Design the shaft that turns the band clamp's eccentric on a welding carriage. A hand lever swings it half a turn; 300 a year, outdoors.

Positions run along the shaft from the eccentric's middle, plus toward the lever.
- Eccentric: 16 mm wide, 12 mm bore, with a 4 mm cross hole square to its throw. It loads the shaft with 2 kN.
- Bearings: 12 mm bores from -71 to -25 and from 68.5 to 79. The shaft goes in from the plus side.
- End stops: two 5 mm pins from -71 to -76, 5 mm along the throw and 11 mm to either side, lever shut. Something on the shaft must meet them.
- Lever: 10 mm bar with an M10 end, its axis crossing the shaft's at 122, leaning 29° outward from square and turned 148° from the throw, anticlockwise seen from the plus end. The hand puts in up to 17 N m. It must not work loose.

Bending decides the steel. Taken as resting on the bore edges at -25 and 68.5, the shaft sees 2 kN x 25 x 68.5 / 93.5 = 37 N m under the eccentric. At 11.96 mm diameter that is about 230 MPa, allowing for the cross hole, which lies near the neutral plane. C45 yields at 340 or more, so it needs no hardening.

A 4 mm dowel through shaft and eccentric carries the hand's 17 N m at 113 MPa in shear. A 5 mm cross hole at -74 takes a second dowel, which meets the stop pins.

Outside the front bearing the shaft grows to 15 mm. The shoulder at 79.1 keeps it from sliding in, and the thicker hub leaves 2.5 mm beside the M10 thread. A drill would wander on the slanted round surface, so a 12 mm spot face on the far side starts the hole square. An M4 hole from the hub's end reaches the lever for a locking screw. The rest is turned from bar.

The part in OpenSCAD (millimetres):

```openscad
// Clamp shaft.

$fn = 96;

BLOCK_Y = 71;
CAM_PAST = 6;
CLAMP_SHAFT_D = 12;
CLAMP_FLANGE_T = 8;
CLAMP_HUB_END = -135;
LEVER_Y = -122;
LEVER_UP = 26;
LEVER_OUT = 29;
LEVER_D = 10;
LEVER_SPOT_D = 12;
LEVER_SPOT_Z = -5.5;  // the lever's thread is drilled from a spot face behind its tail
STOP_PIN_Y = 74;
STOP_D = 5;
PRESS = 0.02;

HUB_D = 15;
CHAMFER = 0.5;
eps = 0.01;

shoulder = BLOCK_Y + CLAMP_FLANGE_T + 0.1;
tail = -STOP_PIN_Y - 4.5;

module shaft() {
    r = (CLAMP_SHAFT_D - 0.04) / 2;
    hub_r = HUB_D / 2;
    top = -CLAMP_HUB_END;
    rotate_extrude()
        polygon([
            [0, tail],
            [r - CHAMFER, tail],
            [r, tail + CHAMFER],
            [r, shoulder],
            [hub_r, shoulder],
            [hub_r, top - CHAMFER],
            [hub_r - CHAMFER, top],
            [0, top]
        ]);
}

module cross_hole(d, z) {
    translate([0, 0, z])
        rotate([90, 0, 0])
            cylinder(d = d, h = 16, center = true);
}

module lever_hole() {
    translate([0, 0, -LEVER_Y])
        rotate([0, 90 - LEVER_OUT, 180 - LEVER_UP - CAM_PAST]) {
            translate([0, 0, LEVER_SPOT_Z - 10])
                cylinder(d = LEVER_SPOT_D, h = 10);
            translate([0, 0, LEVER_SPOT_Z - eps])
                cylinder(d = LEVER_D, h = 20 + eps);
        }
}

difference() {
    shaft();
    cross_hole(4 - PRESS, 0);
    cross_hole(STOP_D - PRESS, -STOP_PIN_Y);
    lever_hole();
    translate([0, 0, -LEVER_Y])
        cylinder(d = 4, h = LEVER_Y - CLAMP_HUB_END + eps);
}
```
